Carry a small motor's torque, 0.28 N m at 1,440 rpm, into an acetal gear wheel. Datum: the worm's axis, straight over the wheel; plus points away from the motor.

The wheel has 21 teeth of module 1.5 and pressure angle 20°, slanted 15.5° right-handed, a pitch circle of 32.7 mm and a width of 11. Its axis crosses 22 mm below, and the ratio must be 10.5:1. It pushes the worm along its axis with 135 N, either way; the motor's ball bearings can take that.

The motor's shaft is 8 mm across, ends at -22.5 and has a 3 mm cross hole at -29. The motor's pilot ends at -39.5. On the far side a bronze bush, bore 6, sits from +15 to +25. The worm is fitted to the motor first and must then move in past ribs that leave it a passage of 17 mm. Grease, indoor use.

10.5:1 on 21 teeth means two starts. With module 1.5 and 15.5° the pitch diameter is 11.2 mm, which fills the 22 mm between the axes, and the tips are 14.2 mm across.

I turn it from 42CrMo4 bar. The hub is bored first; held on that hub, journal and thread are cut in one set-up and run true to each other.

The hub is 15 mm across, so it fits the 17 mm passage, and its 8 mm bore is 16 deep. A 3 mm cross pin at -29 carries torque and the 135 N together. Between hub and thread a 7 mm neck, below the thread's root, lets the tool run out.

The thread covers ±10 mm, a little more than the ±9.3 mm over which wheel and worm overlap. Its grooves leave most of the backlash on the steel side, so the plastic teeth keep their thickness. A 5.85 mm journal runs to +25 in the bush and stops the thread from bending away.

CAD program (build123d, mm):

```python
"""Worm. Two starts, right-handed, about Z; z = 0 lies over the wheel."""

from math import pi, radians, sin, tan
from build123d import *

LEAD_IN, ROOT_R = 0.5, 0.8
MOTOR_SHAFT_D = 8
MODULE = 1.5
WORM_STARTS = 2
HELIX = 15.5
PRESSURE = 20
WORM_D = MODULE * WORM_STARTS / sin(radians(HELIX))
WORM_LEAD = pi * WORM_D * tan(radians(HELIX))
WORM_TIP_D, WORM_ROOT_D = WORM_D + 2 * MODULE, WORM_D - 2.5 * MODULE
WORM_GROOVE = 1.3  # width at the root; the steel thread gives most of the backlash, so the plastic teeth stay thick
WORM_HALF, WORM_NECK_D = 10, 7
WORM_HUB_D, WORM_HUB_FROM, WORM_HUB_TO, WORM_BORE_L = 15, -37, -17, 16
WORM_PIN_Y = -29
WORM_PIN_D = 3
WORM_BUSH_Y = 15
WORM_BUSH_BORE = 6
WORM_BUSH_L = 10
WORM_JOURNAL_D, WORM_END = WORM_BUSH_BORE - 0.15, WORM_BUSH_Y + WORM_BUSH_L
CENTRE_DEPTH = 3


def turned(profile, axis=Axis.Z, rounded=()):
    """A solid of revolution from (radius, place along the axis) points; those in rounded get a fillet."""
    plane = Plane.YX if axis == Axis.X else Plane.XY if axis == Axis.Y else Plane.XZ
    with BuildPart() as body:
        with BuildSketch(plane) as half:
            Polygon(*profile, align=None)
            for corner in rounded:
                fillet(half.vertices().sort_by_distance(corner)[0], ROOT_R)
        revolve(axis=axis)
    return body.part


def helical_groove(root_d, open_d, width, flank, lead):
    """One right-handed turn of a thread's groove about Z, starting on +X at z = 0."""
    flare = abs(open_d - root_d) / 2 * tan(radians(flank))
    with BuildPart() as groove:
        with BuildLine() as path:
            Helix(lead, lead, root_d / 2)
        with BuildSketch(Plane.XZ):
            Polygon((root_d / 2, -width / 2), (open_d / 2, -width / 2 - flare), (open_d / 2, width / 2 + flare), (root_d / 2, width / 2), align=None)
        sweep(path=path.line, is_frenet=True)
    return groove.part


def centre_hole(z):
    """The end of a turned profile at a 60 degree centre."""
    return [(CENTRE_DEPTH * tan(radians(30)), z), (0, z - CENTRE_DEPTH)]


hub, neck, tip, journal, bore = WORM_HUB_D / 2, WORM_NECK_D / 2, WORM_TIP_D / 2, WORM_JOURNAL_D / 2, MOTOR_SHAFT_D / 2
floor = WORM_HUB_FROM + WORM_BORE_L
with BuildPart() as worm:
    Cylinder(tip, 2 * WORM_HALF, rotation=(0, 0, 45))
    with Locations(*[(0, 0, k * WORM_LEAD / WORM_STARTS) for k in range(-4, 3)]):
        add(helical_groove(WORM_ROOT_D, WORM_TIP_D + 0.4, WORM_GROOVE, PRESSURE, WORM_LEAD), mode=Mode.SUBTRACT)
    add(turned([(0, floor + bore * tan(radians(20))), (bore, floor), (bore, WORM_HUB_FROM + LEAD_IN), (bore + LEAD_IN, WORM_HUB_FROM), (hub - LEAD_IN, WORM_HUB_FROM), (hub, WORM_HUB_FROM + LEAD_IN),
                (hub, WORM_HUB_TO), (neck, WORM_HUB_TO), (neck, 0), (journal, 0), (journal, WORM_END - LEAD_IN), (journal - LEAD_IN, WORM_END), *centre_hole(WORM_END)]))
    with Locations((0, 0, WORM_PIN_Y)):
        Cylinder(WORM_PIN_D / 2, 2 * WORM_HUB_D, rotation=(0, 90, 0), mode=Mode.SUBTRACT)

result = worm.part
```
